A small camera hooks over a monitor's top edge by a step in its plastic base. This part keeps the plastic off the monitor. Measure from the step's inner corner: back along the ceiling, down along the wall.

1. The wall is 4.2 mm high. The ceiling has a recess 0.45 deep and 34.2 wide, from the wall to 7.7 mm back. The pad is glued to wall and recess.
2. At both ends the neighbouring shell stands 0.1 mm proud of the wall and fills the corner with a radius of 1.6. A monitor edge rounded to 0.3 mm must not touch it.
3. A folding leaf closes into the step. Its tip stops 1.3 mm from the wall, its top 0.2 mm below the ceiling, and it must not rub.
4. The camera may be pressed down with 30 N on a monitor 6 mm thick or more. The hand presses on the head, whose middle is 17 mm behind the wall.
5. Indoor use; 200,000 a year.

The same L-section serves along the whole length, so the pad is cut and punched from an extruded EPDM angle and needs no mould of its own. It is 34 mm long and drops into the 34.2 mm recess.

The leg on the wall is 1.1 mm thick. That holds a monitor's edge far enough back to pass the shell's 1.6 mm corner radius by about 0.25 mm, and still leaves 0.2 mm to the folded leaf. The leg under the ceiling is 0.75 mm thick in a 0.45 mm recess, so it stands 0.3 mm proud.

The process sets that thickness: extruded rubber this thin holds about ±0.15 mm. With a 0.6 mm leg, a thick strip would rub the leaf by 0.1 mm, and a thin one would lie level with the ceiling and let the monitor's edge touch the shell. At 0.75 mm even a thin strip stands 0.15 mm proud, and the edge passes. But the pad would then press 0.1 mm into a leaf whose top is 0.2 mm below the ceiling. The leaf's designer is therefore asked to lower that top by 0.4 mm, to 0.6 mm below the ceiling, wherever it lies under the pad. This leaves a gap of 0.3 mm, or 0.15 mm with a thick strip.

On a 6 mm monitor, 30 N pressed straight above it spreads over 6 × 34 mm, or 0.15 MPa, which hardly dents the rubber. But a hand on the head's middle presses 9.9 mm behind that monitor's rear edge: this rocks the camera and gathers the load at the edge, which is to be tested. The wall leg covers 3.6 mm of the monitor's front and ends 0.3 mm above the foot of the step.

A pad that fitted the 7.7 mm recess would end 7.6 mm from the wall, and a monitor thicker than 6.5 mm would reach back past it. The hand would press 9.4 mm behind that end and turn the camera with 0.28 N m, while the leaf's two hinges hold 0.1 N m. So the bare ceiling, only 0.3 mm higher than the pad, could rock down onto the monitor, and the plastic would touch it. The ceiling leg therefore runs back to 25 mm, 8 mm past the hand, with a 10 mm hole 17 mm from the wall, where the folded leaf has its 8 mm tripod insert. The rear edge of a monitor up to 23.9 mm thick then meets rubber, and on a thicker one the hand presses ahead of the pad's end. The base's designer is asked to run the recess back to 26 mm; the spare 1 mm is for the leg's length, which varies more than its thickness.

CAD program (OpenSCAD, mm):

```openscad
/*
Lip pad. Rubber angle that lies on a monitor's bezel and top edge; it stands so proud that an edge of R0.3 clears the shell's corner radius.

The step's inner corner is at y = -17, z = 4.4; x runs along the step from its middle, y back and z up.
*/

$fn = 96;

LIP_Z = 0.2;
RIM_Z = 4.4;
LIP_Y = -16.9;
LIP_PAD_T = 0.75;
LIP_PAD_HALF = 17;
LIP_PAD_END = 8;
LIP_PAD_FACE = -15.9;
LIP_PAD_PROUD = 0.3;  // still proud if extruded 0.15 thin
TRIPOD_Y = 0;
LIP_PAD_HOLE = 10;  // room for the folded leaf's tripod insert

LIP_WALL_Y = LIP_Y - 0.1;  // the step's wall

// A side profile (y, z), drawn out to both sides.
module across(half) {
    rotate([90, 0, 90])
        linear_extrude(height = 2 * half, center = true)
            children();
}

module lip_pad_section() {
    face = LIP_PAD_FACE;
    under = RIM_Z - LIP_PAD_PROUD;
    foot = LIP_Z + 0.3;
    polygon([
        [LIP_WALL_Y - 0.06, foot],
        [face - 0.06, foot],
        [face, under],
        [LIP_PAD_END, under],
        [LIP_PAD_END, under + LIP_PAD_T],
        [LIP_WALL_Y, under + LIP_PAD_T]
    ]);
}

module pad() {
    difference() {
        across(LIP_PAD_HALF) lip_pad_section();
        translate([0, TRIPOD_Y, RIM_Z])
            cylinder(d = LIP_PAD_HOLE, h = 2, center = true);
    }
}

pad();
```
